Design the shaft of a 100 W servo motor, 100,000 a year. Positions run rearward from the mounting face.

- Output end: 8 h6, 25 mm out in front, key 3 × 3 × 16 mm open at the tip, M3 thread 8 mm deep.
- A rubber seal lip runs on 8 mm diameter at −1.5 mm, at up to 5000 rpm.
- Front bearing, 8 mm bore, from 2.8 to 8.8 mm, fitted from the front; its inner ring is 11.5 mm outside.
- Two rotor cores from 11 to 42.85 mm, slipped on from the rear and bonded; bore 9 mm with a flat 4 mm from the axis.
- Rear bearing, 6 mm bore, from 50.8 to 55.8 mm; inner ring 8.9 mm outside.
- Behind it a cap with a 6 mm bore, 4.7 mm deep, is drawn against that ring by an M2.5 screw.
- Loads: 78 N sideways at −17 mm, 39 N axially, 0.96 N m.

Diameters fall away both ways from one collar, so every part slides on from its own end. The collar is 10.5 mm across and fills the space from 8.8 to 11 mm: front bearing on one side, cores on the other.

Bending peaks at the front bearing: 78 N × 22.8 mm / 50.3 mm³ = 35 MPa, easy for C45. The shaft is turned from bar, milled for keyway and flat, hardened where the seal lip runs, and ground on its seats.

Bearing seats are 0.008 mm over nominal, for a light press. The core seat is 8.96 mm with its flat at 3.98 mm, which leaves 0.02 mm for adhesive, and a 0.6 mm cone leads the cores on. A 7.7 mm neck forms the rear bearing's shoulder and stays inside its 8.9 mm ring. The rear end stops at 60.2 mm, 0.3 mm short of the cap's floor, so the screw clamps the bearing ring. The keyway is 2.98 mm wide to hold the key tight.

CAD program (FreeCAD, mm):

```python
"""Shaft."""

from math import ceil, radians, tan

import FreeCAD as App
import Part
from FreeCAD import Vector

SHAFT_D, SHAFT_OUT = 8, 25
KEY_W, KEY_L, KEYWAY_DEPTH = 3, 16, 1.8  # the keyway is open at the tip
KEYWAY_W = KEY_W - 0.02  # N9, so that the key sits tight
TIP_THREAD, TIP_THREAD_L = 3, 8
PITCH = {1.6: 0.35, 2: 0.4, 2.5: 0.45, 3: 0.5}  # ISO coarse threads
LEAD_IN = 0.3
FRONT_BEARING = (8, 19, 6)
REAR_BEARING = (6, 15, 5)
WAVE_AT = 2
WAVE_ROOM = 0.8
FRONT_BEARING_AT, REAR_BEARING_AT = WAVE_AT + WAVE_ROOM, 50.8
JOURNAL_FIT = 0.008  # m5
FRONT_JOURNAL_D, REAR_JOURNAL_D = FRONT_BEARING[0] + JOURNAL_FIT, REAR_BEARING[0] + JOURNAL_FIT
STACK_AT = 11
LAMINATIONS, LAMINATION_T = 91, 0.35  # the stator's steel sheets; the two rotor cores together are as long as their stack
STACK_L = LAMINATIONS * LAMINATION_T
ROWS = 2
CORE_BORE = 9
CORE_L = STACK_L / ROWS
DRIVE_FLAT, GLUE_LINE = 4, 0.02  # the cores slip on and are bonded; a flat drives and clocks them
CORE_AT, COLLAR_D, CORE_SEAT_D, NECK_D = STACK_AT, 10.5, CORE_BORE - 2 * GLUE_LINE, 7.7
CORE_SEAT_TO = CORE_AT + ROWS * CORE_L + 0.6
HUB_AT = REAR_BEARING_AT + REAR_BEARING[2]
HUB_SEAT_D = 5.99
SHAFT_END = 60.2
HUB_SCREW = 2.5
HUB_THREAD_L = 5.2


def blind_hole(d, depth):
    """A drilled hole with its point, hanging from z = 0."""
    point = d / 2 / tan(radians(59))
    hole = Part.makeCylinder(d / 2, depth, Vector(0, 0, -depth))
    return hole.fuse(Part.makeCone(0, d / 2, point, Vector(0, 0, -depth - point)))


def drilled_depth(d, thread_l):
    return ceil(10 * thread_l + 15 * PITCH[d] + 0.1) / 10


def tapped_hole(d, thread_l):
    """A blind thread and the tap drill under it, hanging from z = 0."""
    core = blind_hole(d - PITCH[d], drilled_depth(d, thread_l))
    return core.fuse(Part.makeCylinder(d / 2, thread_l, Vector(0, 0, -thread_l))).removeSplitter()


SHAFT_STEPS = [  # diameter, and where it ends
    (SHAFT_D, FRONT_BEARING_AT - LEAD_IN), (FRONT_JOURNAL_D, FRONT_BEARING_AT + FRONT_BEARING[2]), (COLLAR_D, CORE_AT), (CORE_SEAT_D, CORE_SEAT_TO),
    (NECK_D, REAR_BEARING_AT), (REAR_JOURNAL_D, HUB_AT), (HUB_SEAT_D, SHAFT_END),
]
SHAFT_CONES = {CORE_SEAT_D: 0.6}  # lead-in of the cores' seat
SHAFT_FLAT = DRIVE_FLAT - GLUE_LINE


def key_plan(width):
    """The key and its keyway, from the shaft's tip: square there, round at the other end."""
    r = width / 2
    a, b = Vector(-r, 0, 0), Vector(r, 0, 0)
    c, d = Vector(r, 0, KEY_L - r), Vector(-r, 0, KEY_L - r)
    return Part.Face(Part.Wire([
        Part.LineSegment(a, b).toShape(),
        Part.LineSegment(b, c).toShape(),
        Part.Arc(c, Vector(0, 0, KEY_L), d).toShape(),
        Part.LineSegment(d, a).toShape(),
    ]))


tip_thread, hub_thread, keyway = tapped_hole(TIP_THREAD, TIP_THREAD_L), tapped_hole(HUB_SCREW, HUB_THREAD_L), key_plan(KEYWAY_W)
steps, start = [], -SHAFT_OUT
for d, end in SHAFT_STEPS:
    cone_l = SHAFT_CONES.get(d, 0)
    steps.append(Part.makeCylinder(d / 2, end - cone_l - start, Vector(0, 0, start)))
    if cone_l:
        steps.append(Part.makeCone(d / 2, NECK_D / 2, cone_l, Vector(0, 0, end - cone_l)))
    start = end
shaft = steps[0].multiFuse(steps[1:]).removeSplitter().Solids[0]
ends = [e for e in shaft.Edges if min(abs(e.CenterOfMass.z + SHAFT_OUT), abs(e.CenterOfMass.z - SHAFT_END)) < 1e-4]
shaft = shaft.makeChamfer(LEAD_IN, ends)

tip_thread.Placement = App.Placement(Vector(0, 0, -SHAFT_OUT), App.Rotation(Vector(1, 0, 0), 180))
shaft = shaft.cut(tip_thread)
shaft = shaft.cut(hub_thread.translated(Vector(0, 0, SHAFT_END)))
keyway = keyway.translated(Vector(0, SHAFT_D / 2 - KEYWAY_DEPTH, -SHAFT_OUT))
shaft = shaft.cut(keyway.extrude(Vector(0, KEY_W, 0)))
# The flat that drives the cores
shaft = shaft.cut(Part.makeBox(COLLAR_D, COLLAR_D, CORE_SEAT_TO - CORE_AT, Vector(-COLLAR_D / 2, SHAFT_FLAT, CORE_AT)))

result = shaft.removeSplitter()
Part.show(result)
```
